A motor-driven thumb for a prosthetic hand needs its main limb, which also houses the drive. Datum: the thumb's pivot; x to the tip, z to the gripping side.

- Pivot: a 4 mm pin in two flanged bushes, 5.5 mm outside, flanges 0.75 mm thick, inside a fork 10.8 mm wide.
- Drive: a 12 mm cylinder on the line z = 12, from its shoulder at x = 16.2 to x = 73.2. Ahead of the shoulder is an M10 x 0.75 nose with a panel nut 2 mm thick. It slides in from the tip end without turning.
- Its 1.6 mm lead starts at the far end and leaves sideways at x = 23, with a plug that needs an 8 mm hole.
- A separate tip closes the end at x = 79.5, on a 3 mm cross pin at x = 76.5, z = 12.
- A rubber skin's bead, 3 mm wide, hugs the limb at x = 32 to 35.
- Load: 40 N at 100 mm; 335 N from the drive.
- 100 a year.

A sculpted outside round straight bores suits a casting that is solid at first. It is investment-cast in A356, then drilled, so the bores are true and need no cores.

A 12.7 mm bore takes the drive and ends in a flat floor at x = 16.2. The drive's shoulder seats there, and the panel nut clamps it through 2.2 mm of wall. A 6 mm channel, drilled along the bore's lower side, carries the lead back to an 8 mm side hole.

The pivot lug is spot-faced to 9 mm. With two 0.75 mm flanges that makes 10.5 mm, which leaves 0.3 mm of play in the fork. Where it joins the limb, the lug is about 10 x 6.8 mm.

The bead sits in a groove 3.3 mm wide and 1.2 mm deep, and about 2.4 mm of wall remains beneath it. A panel raised by 0.6 mm marks the gripping side.

The part in FreeCAD (millimetres):

```python
"""Thumb body."""

import math
import FreeCAD as App
import Part
from FreeCAD import Vector

SKIN = 1.5
RIB_H = 0.6
SLEEVE_X = (32, 35)
SLEEVE_GAP = 0.05
SLEEVE_GROOVE, SLEEVE_PLAY = 1.2, 0.15  # the bead sits in a groove of the thumb, stretched by 6%
GRIP_X, GRIP_L, GRIP_W = 56, 32, 9  # raised panel on the thumb
CHASSIS_BACK = -19.5
PIVOT_D = 3
DRIVE_THREAD = (10, 0.75)
THUMB_CRANK = 12
THUMB_LUG_R = 5.5
THUMB_LUG_W = 9
BUSH_D = 5.5
THUMB_ROWS = [(14, -9.2, 9.2, -0.8, 20.8, 2.9, 10), (22, -9.7, 9.7, -1.1, 21.5, 2.8, 10), (33, -10, 10, -1.8, 22, 2.6, 10), (45, -10, 10, -2.6, 21.4, 2.6, 10), (57, -9.4, 9.4, -0.6, 20.8, 2.6, 10),
              (69, -8.8, 8.8, 1.6, 20.8, 2.8, 11), (79.5, -8.6, 8.6, 2.2, 22, 3, 11)]
THUMB_DRIVE_X = -3.3
THUMB_BORE = 12.7
THUMB_PIN_X = 76.5
THUMB_LEAD = (23, 6)
THUMB_LEAD_D = 8
SPOT_FACE_D, SPOT_FACE = 12, 0.5  # the bushes' flanges lie on these
CHANNEL_D, CHANNEL_Z = 6, 6.3  # drilled for the lead, under the drive


def spline(points, first, last):
    """A cubic spline through the points, one unit of parameter apart, with these derivatives at its ends."""
    n = len(points) - 1
    slopes = [first] + [(points[k + 1] - points[k - 1]) * 0.5 for k in range(1, n)] + [last]
    for _ in range(30):  # settles on continuous curvature
        for k in range(1, n):
            slopes[k] = ((points[k + 1] - points[k - 1]) * 3 - slopes[k - 1] - slopes[k + 1]) * 0.25
    after = [p + m * (1 / 3) for p, m in zip(points, slopes)]
    before = [p - m * (1 / 3) for p, m in zip(points, slopes)]
    poles = [points[0], after[0]] + [after[k] * 2 - before[k + 1] for k in range(1, n)] + [before[n], points[n]]
    curve = Part.BSplineCurve()
    curve.buildFromPolesMultsKnots(poles, [4] + [1] * (n - 1) + [4], [float(k) for k in range(n + 1)], False, 3)
    return curve.toShape()


def section(x, y0, y1, z0, z1, n, mid):
    """The outline across X at x: y0 to y1 wide at height mid, z0 to z1 high. n: 2 an ellipse, 3 full, 6 nearly square."""
    y, half, edges = (y0 + y1) / 2, (y1 - y0) / 2, []
    for high in (z1 - mid, z0 - mid):
        turns = [k * math.pi / 400 for k in range(401)]
        rise = [abs(math.sin(t)) ** (2 / n) if 0 < k < 400 else 0 for k, t in enumerate(turns)]
        fine = [Vector(x, y + half * math.copysign(abs(math.cos(t)) ** (2 / n), math.cos(t)), mid + high * r) for t, r in zip(turns, rise)]
        run = [0]
        for a, b in zip(fine, fine[1:]):
            run.append(run[-1] + (b - a).Length)
        points = [fine[0]]
        for k in range(1, 12):
            s = run[-1] * k / 12
            i = max(j for j, r in enumerate(run) if r <= s)
            points.append(fine[i] + (fine[i + 1] - fine[i]) * ((s - run[i]) / (run[i + 1] - run[i])))
        points.append(fine[-1])
        way = Vector(0, 0, math.copysign(run[-1] / 12, high))
        edges.append(spline(points, way, way * -1))
    return Part.Wire(edges)


def even(rows):
    """Rows at even steps, on curves that pass through the given ones and never overshoot them: a loft through uneven sections bulges."""
    steps = [math.hypot(b[0] - a[0], max(abs(v - u) for u, v in zip(a[1:5], b[1:5]))) for a, b in zip(rows, rows[1:])]
    rates = [[(v - u) / h for u, v in zip(a, b)] for a, b, h in zip(rows, rows[1:], steps)]
    slopes = [rates[0], *([2 * p * q / (p + q) if p * q > 0 else 0 for p, q in zip(a, b)] for a, b in zip(rates, rates[1:])), rates[-1]]
    out, count = [], min(max(round(sum(steps) / 15), 20), 40)
    for i in range(count):
        s, k = i * sum(steps) / (count - 1), 0
        while k < len(steps) - 1 and s > steps[k]:
            s, k = s - steps[k], k + 1
        t, h = s / steps[k], steps[k]
        out.append([(1 + 2 * t) * (1 - t) ** 2 * a + t * (1 - t) ** 2 * h * p + t * t * (3 - 2 * t) * b + t * t * (t - 1) * h * q for a, b, p, q in zip(rows[k], rows[k + 1], slopes[k], slopes[k + 1])])
    return out


def loft(rows):
    return Part.makeLoft([section(*r) for r in rows], True, False, False, 8)


def body(rows):
    """A smooth solid along X through rows (x, y0, y1, z0, z1, n, mid)."""
    return loft(even(rows))


def grown(rows, by):
    return [(x, y0 - by, y1 + by, z0 - by, z1 + by, *rest) for x, y0, y1, z0, z1, *rest in rows]


def rod(d, start, end):
    way = Vector(*end) - Vector(*start)
    return Part.makeCylinder(d / 2, way.Length, Vector(*start), way)


def drilled(d, start, end):
    """A blind hole with the drill's 118 degree point."""
    way = Vector(*start) - Vector(*end)
    way.normalize()
    depth = d / 2 / math.tan(math.radians(59))
    point = Part.makeCone(0, d / 2, depth, Vector(*end) - way * depth, way)
    return rod(d, end, start).fuse(point)


def row_at(rows, x):
    k = next(k for k, r in enumerate(rows) if r[0] > x)
    a, b = rows[k - 1], rows[k]
    return [u + (v - u) * (x - a[0]) / (b[0] - a[0]) for u, v in zip(a, b)]


THUMB_SEAT = THUMB_DRIVE_X - CHASSIS_BACK


def sleeve(grow=0.0, past=0.0):
    """The thumb where the gaiter's bead hugs it."""
    rows = even(THUMB_ROWS)
    spots = (SLEEVE_X[0] - past, sum(SLEEVE_X) / 2, SLEEVE_X[1] + past)
    return loft(grown([row_at(rows, x) for x in spots], SLEEVE_GAP + grow))


def grip():
    """The raised panel, a slot seen from above."""
    r, z = GRIP_W / 2, THUMB_CRANK
    x0, x1 = GRIP_X - GRIP_L / 2 + r, GRIP_X + GRIP_L / 2 - r
    outline = Part.Wire([
        Part.LineSegment(Vector(x0, -r, z), Vector(x1, -r, z)).toShape(),
        Part.Arc(Vector(x1, -r, z), Vector(x1 + r, 0, z), Vector(x1, r, z)).toShape(),
        Part.LineSegment(Vector(x1, r, z), Vector(x0, r, z)).toShape(),
        Part.Arc(Vector(x0, r, z), Vector(x0 - r, 0, z), Vector(x0, -r, z)).toShape(),
    ])
    panel = Part.Face(outline).extrude(Vector(0, 0, max(row[4] for row in THUMB_ROWS) - THUMB_CRANK))
    return panel.common(body(grown(THUMB_ROWS, RIB_H)))


def lug():
    """The round lug at the pivot, with the arm that runs into the body."""
    r, x, top = THUMB_LUG_R, THUMB_SEAT + 8, 4.5
    y = -(THUMB_LUG_W / 2 + SPOT_FACE)
    t = 2 * r * r / (x * x + r * r)  # where the sloping underside leaves the circle
    upper = Vector(math.sqrt(r * r - top * top), y, top)
    lower = Vector(t * x, y, (t - 1) * r)
    outline = Part.Wire([
        Part.Arc(upper, Vector(-r, y, 0), lower).toShape(),
        Part.LineSegment(lower, Vector(x, y, 0)).toShape(),
        Part.LineSegment(Vector(x, y, 0), Vector(x, y, top)).toShape(),
        Part.LineSegment(Vector(x, y, top), upper).toShape(),
    ])
    return Part.Face(outline).extrude(Vector(0, -2 * y, 0))


def thumb_blank():
    """The thumb's body as cast, solid."""
    thumb = body(THUMB_ROWS).fuse(grip())
    thumb = thumb.cut(sleeve(SKIN, SLEEVE_PLAY).cut(sleeve(-SLEEVE_GROOVE - SLEEVE_GAP, 1)))
    return thumb.fuse(lug())


end = THUMB_ROWS[-1][0] + 1
thumb = thumb_blank()
thumb = thumb.cut(drilled(CHANNEL_D, (end, 0, CHANNEL_Z), (THUMB_LEAD[0] - 2, 0, CHANNEL_Z)))
thumb = thumb.cut(rod(THUMB_BORE, (THUMB_SEAT, 0, THUMB_CRANK), (end, 0, THUMB_CRANK)))  # the drive seats on its flat floor
thumb = thumb.cut(rod(DRIVE_THREAD[0] + 0.1, (THUMB_ROWS[0][0] - 1, 0, THUMB_CRANK), (THUMB_SEAT + 1, 0, THUMB_CRANK)))
thumb = thumb.cut(rod(BUSH_D, (0, -9, 0), (0, 9, 0)))
thumb = thumb.cut(rod(PIVOT_D, (THUMB_PIN_X, -12, THUMB_CRANK), (THUMB_PIN_X, 12, THUMB_CRANK)))
for side in (1, -1):
    thumb = thumb.cut(rod(SPOT_FACE_D, (0, side * THUMB_LUG_W / 2, 0), (0, side * THUMB_LUG_W, 0)))
thumb = thumb.cut(drilled(THUMB_LEAD_D, (THUMB_LEAD[0], 12, THUMB_LEAD[1]), (THUMB_LEAD[0], 0, THUMB_LEAD[1])))  # the lead leaves here, under the gaiter

result = thumb
Part.show(result)
```
